- Base of a robot's head; everything in the head stands on it, under 0.8 kg in all.
- Datum: pan axis; x forward.
- Outline matches the lid: nose radius 69 about the axis, straight flanks, back edge at x = −126 with corners at y = ±44.
- Pan servo stands on top with its 22 mm disc downward, boss 30.4 × 21.4 toward −x. M2.5 lugs include (3.5, ±15) and (−29.5, ±15).
- Six M3 posts: (59.1, ±23.9), (0, ±63.7), (−120.7, ±31.5).
- M2.5 screws from above: computer (−93 and −44, −42.5 and 15.5); adapter (42, ±36), (20, ±17); fan bracket (−102.5, ±18).
- Leads enter at (−78, 0) by a snap bushing for a 12 mm hole. A cable clip below is screwed at (−92.4, −0.9).
- Neck parts move close underneath.
- Five a year.

Eleven small screws hold the boards, fan bracket and cable clip. Loose nuts under the floor would be awkward to hold and would stand toward the neck, so the plate itself is tapped M2.5. At 3 mm it gives more than six turns of thread.

The servo's four screws come from below and are countersunk flush. Its boss and disc pass through one shaped opening on the pan axis. The posts get 3.2 mm clearance holes, and the leads a 12 mm hole.

Seven rounded windows between these fixings take out weight. The part is flat, so it is laser-cut from 6061, then tapped and countersunk. At five a year a moulded or pressed floor couldn't repay its tool.

The model, in build123d:

```python
"""Head floor."""

import math
from build123d import *

PLATE = 3  # thickness of the floor
CLEAR = {2: 2.2, 2.5: 2.7, 3: 3.2, 4: 4.3, 5: 5.3}  # clearance holes by thread
SINK = {2.5: 5.6, 3: 6.72}  # ISO 10642 heads
SMALL = dict(nose=12, tail=38.6, half=17.8, boss=(31, 11), boss_z=17.75, horn_d=22, horn_z=(17.1, 20.5), circle=16, screw=2, flank=-22,
             lugs=[(x, s * y) for x, y in ((3.5, 15), (-13, 15), (-29.5, 15), (-36, 8.5)) for s in (1, -1)])  # Dynamixel MX-28 faces; boss is the length and half width of its opening, 0.3 clear all round
CLIP_REACH = 8
HEAD_R = 69
HEAD_BACK = -126
HEAD_CORNER_Y = 41
HEAD_CORNER_R = 3
BAND_T = 0.8
BAND_INSET = 0.5
POST_D = 8
POST_ANGLES = (22, 90)
POST_BACK_Y = 31.5
BUSHING = (-78, 0)
BUSHING_HOLE = 12
FLOOR_CLIP_AT, FLOOR_CLIP_ANGLE = 12, 150  # distance and direction from the bushing to the cable in its clip
FAN_BRACKET_SCREWS = [(-102.5, 18), (-102.5, -18)]
COMPUTER_AT = (-68.5, -13.5)
COMPUTER_SCREWS = [(x, y) for x in (-24.5, 24.5) for y in (-29, 29)]  # Raspberry Pi pattern, 58 x 49
ADAPTER_AT = (31, 0)
ADAPTER_SCREWS = [(11, 36), (11, -36), (-11, 17), (-11, -17)]
FLOOR_WINDOWS = [(-88, -50, 17, 42), (-88, -50, -42, -17), (-59, -48, -11, 11), (-38, 14, 23, 54), (-38, 14, -54, -23), (24, 54, -28, 28), (-108, -96, -12, 12)]  # x and y limits
SIDES = (1, -1)


def polar(r, angle, about=(0, 0)):
    return about[0] + r * math.cos(math.radians(angle)), about[1] + r * math.sin(math.radians(angle))


def heading(a, b):
    return math.degrees(math.atan2(b[1] - a[1], b[0] - a[0]))


def turned(points, angle, origin=(0, 0)):
    return [polar(math.hypot(*p), heading((0, 0), p) + angle, origin) for p in points]


PAN_LUGS = SMALL["lugs"][:2] + SMALL["lugs"][4:6]
HEAD_CORNER = (HEAD_BACK + HEAD_CORNER_R, HEAD_CORNER_Y)
FLANK = heading((0, 0), HEAD_CORNER) - math.degrees(math.acos((HEAD_R - HEAD_CORNER_R) / math.hypot(*HEAD_CORNER)))  # the way a flank faces
POST_IN = BAND_INSET + BAND_T + POST_D / 2
POSTS = [(x, s * y, s * a) for x, y, a in (*[(*polar(HEAD_R - POST_IN, a), a) for a in POST_ANGLES], (HEAD_BACK + POST_IN, POST_BACK_Y, 180)) for s in SIDES]  # x, y, the way it faces
BOARD_SCREWS = turned(COMPUTER_SCREWS, 0, COMPUTER_AT) + turned(ADAPTER_SCREWS, 0, ADAPTER_AT)
FLOOR_CLIP = turned([(FLOOR_CLIP_AT, CLIP_REACH)], FLOOR_CLIP_ANGLE, BUSHING)[0]


def profile(corners):
    """An outline through corners (x, y, radius, bow): radius rounds the corner, bow bends the side that follows it to the left."""
    corners = [(*c, 0, 0)[:4] for c in corners]
    with BuildSketch() as shape:
        with BuildLine():
            for a, b in zip(corners, corners[1:] + corners[:1]):
                SagittaArc(a[:2], b[:2], a[3]) if a[3] else Line(a[:2], b[:2])
        make_face()
        for radius in sorted({c[2] for c in corners} - {0}):
            fillet([v for v in shape.vertices() if any(c[2] == radius and math.dist(c[:2], (v.X, v.Y)) < 1e-4 for c in corners)], radius)
    return shape.sketch


def box_sketch(x0, x1, y0, y1, radius):
    return profile([(x0, y0, radius), (x1, y0, radius), (x1, y1, radius), (x0, y1, radius)])


def servo_window(servo, play=0.0):
    """The opening for a servo's boss and horn."""
    length, half = servo["boss"]
    with BuildSketch() as shape:
        with Locations((-length / 2, 0)):
            RectangleRounded(length - 2 * play, 2 * (half - play), 3 - play)
        Circle(servo["horn_d"] / 2 + 0.5 - play)
    return shape.sketch


def drill(points, d, z):
    with Locations(*[(x, y, z) for x, y in points]):
        Hole(d / 2)


def sink(points, thread, z, flip=False):
    with Locations(*[Location((x, y, z), (180 * flip, 0, 0)) for x, y in points]):
        CounterSinkHole(CLEAR[thread] / 2, SINK[thread] / 2, counter_sink_angle=90)


def head_sketch(inset=0.0):
    big, small = HEAD_R - inset, HEAD_CORNER_R - inset
    a, b, c, d = polar(big, FLANK), polar(small, FLANK, HEAD_CORNER), polar(small, (FLANK + 180) / 2, HEAD_CORNER), polar(small, 180, HEAD_CORNER)
    with BuildSketch() as shape:
        with BuildLine():
            ThreePointArc((a[0], -a[1]), (big, 0), a)
            for s in SIDES:
                Line((a[0], s * a[1]), (b[0], s * b[1]))
                ThreePointArc(*[(x, s * y) for x, y in (b, c, d)])
            Line(d, (d[0], -d[1]))
        make_face()
    return shape.sketch


with BuildPart() as floor:
    extrude(head_sketch(), PLATE)
    for opening in (servo_window(SMALL), *[box_sketch(*w, 4) for w in FLOOR_WINDOWS]):
        extrude(opening, PLATE, mode=Mode.SUBTRACT)
    drill([BUSHING], BUSHING_HOLE, PLATE)
    drill([FLOOR_CLIP, *BOARD_SCREWS, *FAN_BRACKET_SCREWS], 2.5, PLATE)
    sink(PAN_LUGS, 2.5, 0, flip=True)
    drill([p[:2] for p in POSTS], CLEAR[3], PLATE)

result = floor.part
```
